Holds the main power switch of a model glider where a finger finds it under the canopy.

- The switch is a miniature toggle with an M6 bush 8 mm long and a panel nut 1.6 mm thick and 8 mm across flats. Its body, 13 × 8 mm, sits behind the panel and its lever points forward.
- The bush axis runs fore and aft, 24 mm above the top of a 3 mm tray.
- The tray has an open notch 8.3 mm wide and 3.15 mm deep under that axis, against a bulkhead. The bulkhead's front face is flat, rises 4 mm above the tray and is there to be glued to.
- The switch's body must clear the bulkhead's top.
- The lever flicks sideways, and a finger may also press the switch fore and aft with up to 5 N.
- Make 150 a year.

A 5 N push at the bush bends the upright just above the bulkhead, 20 mm lower. That is 100 N mm. A plywood strip 14 mm wide and 3 mm thick has a section modulus of 21 mm³, so it sees 4.8 MPa, well within birch plywood. The same 3 mm leaves 3.4 mm of the bush's thread beyond the nut.

The outline is a straight upright with a round top of 7 mm radius about the switch hole. The hole is 6.3 mm, an easy fit on the M6 bush. That leaves 3.85 mm of wood beside it, and the nut bears fully.

At the foot a tab 8 mm wide and 3 mm deep drops into the tray's notch and sets the position. The shoulders beside it stand on the tray. The back face is glued to the bulkhead over its 4 mm of height. One laser-cut profile does all of this.

CAD program (build123d, mm):

```python
"""Switch bracket, drawn flat: y is up and z points forward. It stands in the battery tray, its back (z = 0) against the tray former, which is the brief's bulkhead; its hole is the origin."""

from build123d import *

SLOT_PLAY = 0.3  # the hole is that much wider than the switch's bush
PLY = 3
TRAY_FORMER_X = -144
BATTERY_TRAY_Z = 48
SWITCH_AT, SWITCH_BUSH, BRACKET_SIZE = (TRAY_FORMER_X, -29, 72), 6, (14, 8)  # bracket: width, width of its tab


def both_ways(size):
    return -size / 2, size / 2


def patch(x, y):
    """A flat rectangle between pairs of x and y."""
    return Face(Wire.make_polygon([(min(x), min(y)), (max(x), min(y)), (max(x), max(y)), (min(x), max(y))]))


wide, foot = BRACKET_SIZE[0], BATTERY_TRAY_Z - SWITCH_AT[2]
with BuildPart() as bracket:
    with BuildSketch():
        Circle(wide / 2)
        add([patch(both_ways(wide), (foot, 0)), patch(both_ways(BRACKET_SIZE[1]), (foot - PLY, 0))])
        Circle((SWITCH_BUSH + SLOT_PLAY) / 2, mode=Mode.SUBTRACT)
    extrude(amount=PLY)

result = bracket.part
```
